Upper cover of a household floor robot, in full view. Datum: robot's centre on the floor; x rearward, y right, z up, mm.
- Outside: radius 165 at z 18, leaning in 3°. The top is a dome, z 78 falling to 72 at radius 158; its upper 2.3 belongs to ring, panel and lid.
- Ahead of x −9 a separate bumper moves 4 rearward.
- Chassis screw seats at z 59: (−80, ±55.5), (14, ±152), (95, ±119), (100, ±56).
- Lid, 2.1 thick: hinge pegs 3.4 across on x −73, z 70, around y ±67, inserted from below and shut in by keepers screwed up at (−73, ±54) and (−73, ±80); opens 95°. Its 8 × 11 latch at (120, 0) frees when pressed 1.5 further.
- A bin lifts out between x −2.8 and 72.7, y ±93.2.
- Touch pads, 10 across: (−87, ±41), (−91, 0). Their board, its top at z 65.7, is screwed up from below at (−89, ±21).
- The top panel's gate post, 3.6 across, hangs free to z 70.2 at (−70, 0).
- Fan air leaves at the rear, from a duct that meets the wall between y −38 and −106.
- In the left flank, 62° round from the rear, a window insert 49 wide reaches from the lower edge to z 43.5; an infrared receiver looks out through it.
- At each end of the bumper, at (−21, ±155.3), a strut with its top at z 33.7 slides under the cover, and bears on it when the robot is lifted there.
- Hand push 50 N; parcel drops of 0.8 m.
- 100,000 a year.

Parcel drops and a visible finish point to PC-ABS, injection moulded and painted silver, with 3 mm walls. It is drawn upward and fed on the deck under the lid, where the gate mark is hidden.

Behind x −9 it is a full drum. Ahead of that a deck remains, with a short set-back wall at each side; its edge is set back so that the bumper's 4 mm don't reach it. Eight bosses hang down to z 59 to meet the screw seats.

The exhaust patch is 156 holes of 3.8 mm. About 50 of them face the fan's duct and carry its air; the rest only open into the body. They all run fore and aft, not radially, so a single slide forms them on the curved wall.

Under the rear of the lid the deck is sunk to leave 1.8 mm, more than the 1.5 mm the latch needs. The hinge troughs open downward to take the pegs, and a sloping roof beside each stops the hinge arm at 95°. A collar surrounds the bin's opening and stiffens the deck where it is cut away.

The model, in FreeCAD:

```python
"""Top shell."""

import math
import FreeCAD as App
import Part
from FreeCAD import Vector

WALL = 3
THIN = 1.6
DRAFT = 0.6
BOSS_D = 6.4
PILOT_D = 2.3
SMALL_BOSS_D = 5.2
SMALL_PILOT_D = 1.7
BODY_R, HEIGHT = 165, 78
SKIRT_Z, LEAN, SHOULDER_R = 18, 3, 5
RING_R, CROWN = 158, 6  # the top is a shallow dome, CROWN higher at the centre than at the ring
PANEL_T = 2.3
RING_FRONT, RING_FRONT_R, RING_CORNER_R = 119, 270, 110
DECK_SETBACK = 3.8
SHELL_END_X = -9
TONGUE_X, TONGUE_R, TONGUE_Z = -30, 155, 34  # the wall that shows in the bumper's gap
INSERT_AT, INSERT_W, INSERT_TOP = -62, 49, 43.5
VENT_Z, VENT_ROWS, VENT_RISE, VENT_STEP, VENT_COLUMNS, VENT_D = 39.5, 7, 3.2, 3.7, 23, 3.8
VENT_HALF, VENT_H, VENT_SINK = 117, 27, 0.5
KEYS = [(-87, -41), (-91, 0), (-87, 41)]
FEED_POST_X = -70
SHELL_SCREWS = [(x, s * y) for x, y in ((-80, 55.5), (14, 152), (95, 119), (100, 56)) for s in (1, -1)]
SHELL_BOSS_Z = 59
SEAM = 172  # turns the drum's seam to the front, where it crosses only the deck and none of its holes
LID_X, LID_R, LID_FRONT, LID_FRONT_R, LID_CORNER_R = 6, 131, 64, 400, 85
LID_GAP = 0.8
LID_OPEN = 95
HINGE_X, HINGE_Y, HINGE_Z, HINGE_W, PEG_D, PEG_L = -73, 67, 70, 10, 3.4, 4
NECK_T = 3.6
NECK_FROM = -101
STOP_REACH = 16.6
LID_RIB_END = -13
PEG_PLAY = 0.15
HINGE_KEEPER_SCREW = 13
TROUGH_Z = HINGE_Z - PEG_D / 2 - PEG_PLAY
LATCH_X, LATCH_SIZE, LATCH_Z, LATCH_GRIP = 120, (8, 11), 60, (4.4, 9.2)
LID_BED, LID_STEP_X = (0.7, 1.6), 35  # the deck is sunk, so that the lid can be pressed 1.5 to free its latch
WELL_Z = 64  # lower edge of the collar round the bin's well
BOARD_T = 1.2
KEY_BOARD_X = -89
KEY_BOARD_Z = 64.5
KEY_SCREW_Y = 21
KEY_PAD = (10, 9, 7.6)
TUB_X = (-2.8, 72.7)
TUB_Y = 93.2

ORIGIN, UP = Vector(0, 0, 0), Vector(0, 0, 1)


def rad(degrees):
    return math.radians(degrees)


def polar(r, degrees):
    return Vector(r * math.cos(rad(degrees)), r * math.sin(rad(degrees)), 0)


def lean(height, draft=DRAFT):
    """How far a drafted wall draws in over that height."""
    return height * math.tan(rad(draft))


def both(*points):
    """The points, and their mirror images on the other side of the robot."""
    return [(x, s * y) for x, y in points for s in (1, -1)]


def dome(x, y=0):
    """Height of the top at that place."""
    return HEIGHT - CROWN * (x * x + y * y) / RING_R**2


def flank(z):
    """Radius of the side wall at that height."""
    return BODY_R - (z - SKIRT_Z) * math.tan(rad(LEAN))


reach = BODY_R + 10
drop = HEIGHT - dome(reach)
DOME_R = (reach**2 + drop**2) / (2 * drop)  # radius of the sphere that the top is part of


def rect(x0, x1, y0, y1, z, r=0):
    """The outline of a rectangle at height z; r rounds its corners."""
    if not r:
        corners = [Vector(x0, y0, z), Vector(x1, y0, z), Vector(x1, y1, z), Vector(x0, y1, z)]
        return Part.makePolygon(corners + corners[:1])
    centres = [(x1 - r, y1 - r), (x0 + r, y1 - r), (x0 + r, y0 + r), (x1 - r, y0 + r)]
    arcs = [Part.makeCircle(r, Vector(x, y, z), UP, 90 * i, 90 * i + 90) for i, (x, y) in enumerate(centres)]
    edges = []
    for i, arc in enumerate(arcs):
        following = arcs[(i + 1) % 4]
        edges += [arc, Part.makeLine(arc.Vertexes[-1].Point, following.Vertexes[0].Point)]
    return Part.Wire(edges)


def block(x0, x1, y0, y1, z0, z1, r=0):
    """A block that has its full size at z0 and draws in by the draft toward z1."""
    d = lean(abs(z1 - z0))
    mouth = rect(x0, x1, y0, y1, z0, r)
    end = rect(x0 + d, x1 - d, y0 + d, y1 - d, z1, r - d if r else 0)
    return Part.makeLoft([mouth, end], True, True)


def pad(at, length, width, z0, z1, r=0):
    """A drafted block about a point."""
    x, y = at
    return block(x - length / 2, x + length / 2, y - width / 2, y + width / 2, z0, z1, r)


def sides(x0, x1, y0, y1, z0, z1):
    """A drafted block on the right, and its like on the left."""
    return [block(x0, x1, y0, y1, z0, z1), block(x0, x1, -y1, -y0, z0, z1)]


def post(at, d, z0, z1):
    """A round post that has its full diameter at z0 and draws in by the draft toward z1."""
    height = abs(z1 - z0)
    return Part.makeCone(d / 2, d / 2 - lean(height), height, Vector(*at, z0), Vector(0, 0, 1 if z1 > z0 else -1))


def holes(points, d, z0, z1):
    """Plain cored holes."""
    return [Part.makeCylinder(d / 2, z1 - z0, Vector(*at, z0)) for at in points]


def cap(depth):
    """All that lies more than depth below the top."""
    # The ball lies on its side, which keeps its poles and its seam away from the part
    ball = Part.makeSphere(DOME_R).rotated(ORIGIN, Vector(0, 1, 0), 90)
    return ball.translated(Vector(0, 0, HEIGHT - depth - DOME_R))


def skin(inset=0, depth=PANEL_T, bottom=SKIRT_Z):
    """The body's drum, its side wall inset and its top depth below the dome."""
    r = SHOULDER_R - inset
    centre = Vector(0, 0, HEIGHT - depth - DOME_R)
    outward = Vector(math.cos(rad(LEAN)), 0, math.sin(rad(LEAN)))
    upward = Vector(-math.sin(rad(LEAN)), 0, math.cos(rad(LEAN)))
    # The shoulder's arc touches both the dome and the leaning wall
    out = (flank(centre.z) - inset) * math.cos(rad(LEAN)) - r
    shoulder = centre + outward * out + upward * math.sqrt((DOME_R - r) ** 2 - out**2)
    to_dome = (shoulder - centre).normalize()
    top = Vector(0, 0, HEIGHT - depth)
    dome_mid = centre + (to_dome + UP).normalize() * DOME_R
    dome_end = centre + to_dome * DOME_R
    shoulder_mid = shoulder + (to_dome + outward).normalize() * r
    wall_top = shoulder + outward * r
    wall_foot = Vector(flank(bottom) - inset, 0, bottom)
    foot = Vector(0, 0, bottom)
    profile = Part.Wire([
        Part.Arc(top, dome_mid, dome_end).toShape(),
        Part.Arc(dome_end, shoulder_mid, wall_top).toShape(),
        Part.makeLine(wall_top, wall_foot),
        Part.makeLine(wall_foot, foot),
        Part.makeLine(foot, top),
    ])
    return Part.Face(profile).revolve(ORIGIN, UP, 360).rotated(ORIGIN, UP, SEAM)


def egg(x, r, front, front_r, corner_r, inset=0):
    """A circle about (x, 0) that is flattened in front by a wider arc."""
    a, b = Vector(x, 0, 0), Vector(front_r - front, 0, 0)
    span = b.x - a.x
    along = ((r - corner_r) ** 2 - (front_r - corner_r) ** 2 + span**2) / (2 * span)
    across = math.sqrt((r - corner_r) ** 2 - along**2)
    backs, mids, fronts = [], [], []
    for s in (1, -1):
        corner = Vector(x + along, s * across, 0)
        from_a, from_b = (corner - a).normalize(), (corner - b).normalize()
        backs.append(a + from_a * (r - inset))
        mids.append(corner + (from_a + from_b).normalize() * (corner_r - inset))
        fronts.append(b + from_b * (front_r - inset))
    arcs = [
        Part.Arc(backs[0], Vector(x + r - inset, 0, 0), backs[1]),
        Part.Arc(backs[1], mids[1], fronts[1]),
        Part.Arc(fronts[1], Vector(inset - front, 0, 0), fronts[0]),
        Part.Arc(fronts[0], mids[0], backs[0]),
    ]
    return Part.Face(Part.Wire([arc.toShape() for arc in arcs]))


def ring_line(inset=0):
    return egg(0, RING_R, RING_FRONT, RING_FRONT_R, RING_CORNER_R, inset)


def lid_line(inset=0):
    return egg(LID_X, LID_R, LID_FRONT, LID_FRONT_R, LID_CORNER_R, inset)


def layer(outline, top, bottom):
    """The slice of the dome between two depths, within an outline."""
    slab = outline.translated(Vector(0, 0, SHELL_BOSS_Z)).extrude(Vector(0, 0, HEIGHT))
    return slab.common(cap(top)).cut(cap(bottom))


def behind(x):
    """All of the body that lies behind x."""
    return Part.makeBox(200 - x, 400, HEIGHT, Vector(x, -200, 0))


def under_deck(shape, points, d, z, pilot, depth=PANEL_T + WALL / 2):
    """Adds screw bosses that hang from the dome down to z."""
    tops = [(at, dome(*at) - depth) for at in points]
    shape = shape.fuse([post(at, d + 2 * lean(top - z), top, z) for at, top in tops])
    return shape.cut([post(at, pilot + lean(top - z), z, top - 0.3) for at, top in tops])


def vent_holes():
    """Staggered rows of exhaust holes, as (y, z); the outer rows are shorter, so that the patch ends round."""
    spots = []
    for row in range(-(VENT_ROWS // 2), VENT_ROWS // 2 + 1):
        count = VENT_COLUMNS + 1 - (2, 1, 2, 3)[abs(row)] + 2 * (row == 0)
        z = VENT_Z + row * VENT_RISE
        spots += [(flank(z) * math.sin(rad((k - (count - 1) / 2) * VENT_STEP)), z) for k in range(count)]
    return spots


def insert_notch():
    """The notch for the flank insert, drawn at the rear of the body."""
    half = INSERT_W / 2
    x = BODY_R - 12
    corners = [
        Vector(x, -half - 0.6, SKIRT_Z - 1),
        Vector(x, half + 0.6, SKIRT_Z - 1),
        Vector(x, half, INSERT_TOP),
        Vector(x, -half, INSERT_TOP),
    ]
    notch = Part.Face(Part.makePolygon(corners + corners[:1])).extrude(Vector(13, 0, 0))
    upper = [e for e in notch.Edges if e.BoundBox.XLength > 1 and e.CenterOfMass.z > INSERT_TOP - 1]
    return notch.makeFillet(1.5, upper)


def setback_wall(start, end, z0, z1):
    """A curved wall between two directions, which hangs from z0 to z1 and draws in by the draft."""
    d = lean(z0 - z1)
    foot = Vector(0, 0, z1)
    outer = Part.makeCone(TONGUE_R - 0.1 - d, TONGUE_R - 0.1, z0 - z1, foot)
    inner = Part.makeCone(TONGUE_R - 2.3 + d, TONGUE_R - 2.3, z0 - z1, foot)
    outlines = []
    for z, inset in ((z0, 0), (z1, d)):
        corners = [
            polar(r, a) + polar(inset, a + turn) + Vector(0, 0, z)
            for r, a, turn in (
                (TONGUE_R - 15, start, 90),
                (TONGUE_R + 15, start, 90),
                (TONGUE_R + 15, end, -90),
                (TONGUE_R - 15, end, -90),
            )
        ]
        outlines.append(Part.makePolygon(corners + corners[:1]))
    return outer.cut(inner).common(Part.makeLoft(outlines, True, True))


def hinge_slots():
    return sides(HINGE_X + STOP_REACH, LID_RIB_END + 2, HINGE_Y - HINGE_W / 2 - 0.4, HINGE_Y + HINGE_W / 2 + 0.4, HEIGHT, SHELL_BOSS_Z)


def spoke_rooms():
    """The pockets in which the hinge arms' spokes swing; their sloping roof is the open lid's stop."""
    roof = Part.makeBox(30, 200, 20 + NECK_T / 2, Vector(0, -100, -20))
    roof = roof.fuse(Part.makeBox(10, 200, 21, Vector(-10, -100, -20)))
    roof = roof.rotated(ORIGIN, Vector(0, 1, 0), -(NECK_FROM + LID_OPEN))
    roof = roof.fuse(Part.makeCylinder(NECK_T / 2 + PEG_PLAY, 200, Vector(0, 100, 0), Vector(0, -1, 0)))
    roof = roof.removeSplitter().translated(Vector(HINGE_X, 0, HINGE_Z))
    rooms = sides(HINGE_X - 2.6, HINGE_X + STOP_REACH + 1, HINGE_Y - HINGE_W / 2 - 0.4, HINGE_Y + HINGE_W / 2 + 0.4, TROUGH_Z, HEIGHT)
    return [room.common(roof) for room in rooms]


def hinge_trough(y):
    """The trough for a hinge's pegs, round at its top and open below."""
    r = PEG_D / 2 + PEG_PLAY
    y0 = y - HINGE_W / 2 - PEG_L - 0.4
    a, b = Vector(HINGE_X - r, y0, HINGE_Z), Vector(HINGE_X + r, y0, HINGE_Z)
    c, d = Vector(HINGE_X + r, y0, TROUGH_Z - 1), Vector(HINGE_X - r, y0, TROUGH_Z - 1)
    profile = Part.Wire([
        Part.Arc(a, Vector(HINGE_X, y0, HINGE_Z + r), b).toShape(),
        Part.makeLine(b, c),
        Part.makeLine(c, d),
        Part.makeLine(d, a),
    ])
    return Part.Face(profile).extrude(Vector(0, HINGE_W + 2 * PEG_L + 0.8, 0))


def hinge_keeper_screws():
    return [(HINGE_X, y + s * HINGE_KEEPER_SCREW) for y in (HINGE_Y, -HINGE_Y) for s in (1, -1)]


def bin_opening(z0, z1, grow=0):
    return block(TUB_X[0] - grow, TUB_X[1] + 0.6 + grow, -TUB_Y - 0.6 - grow, TUB_Y + 0.6 + grow, z0, z1, 2 + grow)


deck = PANEL_T + WALL
shell = skin().cut(skin(WALL, deck, SKIRT_Z - 1))
shell = shell.fuse(layer(lid_line(-WALL), deck - 1, deck + LID_BED[1]).common(behind(LID_STEP_X - WALL)))

# The front half is only a deck, set back for the bumper
corners = [
    Vector(-200, -200, 0),
    Vector(SHELL_END_X - lean(HEIGHT), -200, 0),
    Vector(SHELL_END_X, -200, HEIGHT),
    Vector(-200, -200, HEIGHT),
]
front = Part.Face(Part.makePolygon(corners + corners[:1])).extrude(Vector(0, 400, 0))
deck_z = SHELL_BOSS_Z + 5
front = front.cut(ring_line(DECK_SETBACK).translated(Vector(0, 0, deck_z)).extrude(Vector(0, 0, HEIGHT - deck_z)))
tongue = Part.makeCylinder(TONGUE_R, HEIGHT - deck_z, Vector(0, 0, deck_z))
tongue = tongue.common(Part.makeBox(-TONGUE_X, 400, HEIGHT - deck_z, Vector(TONGUE_X, -200, deck_z)))
shell = shell.cut(front.cut(tongue))

# Set-back walls behind the bumper's gaps
sweep_to = math.degrees(math.asin(-TONGUE_X / TONGUE_R)) - 0.2
for side in (1, -1):
    start, end = sorted((side * 88, side * (90 + sweep_to)))
    shell = shell.fuse(setback_wall(start, end, dome(TONGUE_R) - deck + 1, TONGUE_Z))
shell = shell.cut(insert_notch().rotated(ORIGIN, UP, INSERT_AT))

# Exhaust patch
patch = Part.Face(rect(-VENT_HALF, VENT_HALF, VENT_Z - VENT_H / 2, VENT_Z + VENT_H / 2, 100, VENT_H / 2 - 2))
patch = patch.extrude(Vector(0, 0, BODY_R + 5 - 100)).rotated(ORIGIN, Vector(1, 1, 1), 120)
shell = shell.cut(patch.cut(skin(VENT_SINK)))
shell = shell.cut([Part.makeCylinder(VENT_D / 2, BODY_R + 5 - 100, Vector(100, y, z), Vector(1, 0, 0)) for y, z in vent_holes()])

# The bin's collar, the latch's socket, and the hinges' troughs, stops and bosses hang under the deck
hanging = [
    bin_opening(HEIGHT, WELL_Z, THIN),
    pad((LATCH_X, 0), LATCH_SIZE[0] + 4, LATCH_SIZE[1] + 4, HEIGHT, LATCH_Z + LATCH_GRIP[0], 2),
]
hanging += [pad(at, PEG_D + 4, HINGE_W + 2 * PEG_L + 4.4, HEIGHT, TROUGH_Z, 1) for at in both((HINGE_X, HINGE_Y))]
hanging += sides(HINGE_X, HINGE_X + STOP_REACH + 5, HINGE_Y - HINGE_W / 2 - 2.2, HINGE_Y + HINGE_W / 2 + 2.2, HEIGHT, TROUGH_Z)
for at, turn in zip(hinge_keeper_screws(), (90, -90, 90, -90)):
    # Each boss has its seam toward the hinge, inside the trough's block
    hanging.append(post(at, SMALL_BOSS_D + 0.2, HEIGHT, TROUGH_Z).rotated(Vector(*at, 0), UP, turn))
hanging = hanging[0].multiFuse(hanging[1:]).removeSplitter()
shell = shell.fuse(hanging.common(cap(PANEL_T + WALL / 2)))

cuts = [
    bin_opening(HEIGHT, SHELL_BOSS_Z),
    layer(lid_line(-LID_GAP / 2), 0, PANEL_T + LID_BED[0]),
    layer(lid_line(-LID_GAP / 4), 0, PANEL_T + LID_BED[1]).common(behind(LID_STEP_X)),
    pad((LATCH_X, 0), LATCH_SIZE[0] + 2.4, LATCH_SIZE[1] + 2.4, HEIGHT, LATCH_Z + LATCH_GRIP[1]),
    pad((LATCH_X, 0), LATCH_SIZE[0] + 0.3, LATCH_SIZE[1] + 0.3, LATCH_Z + LATCH_GRIP[0], HEIGHT),
]
cuts += hinge_slots()
cuts += spoke_rooms()
cuts += holes(hinge_keeper_screws(), SMALL_PILOT_D, TROUGH_Z, HEIGHT)
cuts += [hinge_trough(y) for y in (HINGE_Y, -HINGE_Y)]
cuts += holes(KEYS, KEY_PAD[0] + 2, SHELL_BOSS_Z, HEIGHT)
cuts += holes([(FEED_POST_X, 0)], 5, SHELL_BOSS_Z, HEIGHT)
for tool in cuts:
    shell = shell.cut(tool)

shell = under_deck(shell, SHELL_SCREWS[:6], BOSS_D, SHELL_BOSS_Z, PILOT_D)
shell = under_deck(shell, SHELL_SCREWS[6:], BOSS_D, SHELL_BOSS_Z, PILOT_D, PANEL_T + LID_BED[1] + WALL / 2)
shell = under_deck(shell, both((KEY_BOARD_X, KEY_SCREW_Y)), SMALL_BOSS_D, KEY_BOARD_Z + BOARD_T, SMALL_PILOT_D)

result = shell.removeSplitter()
Part.show(result)
```
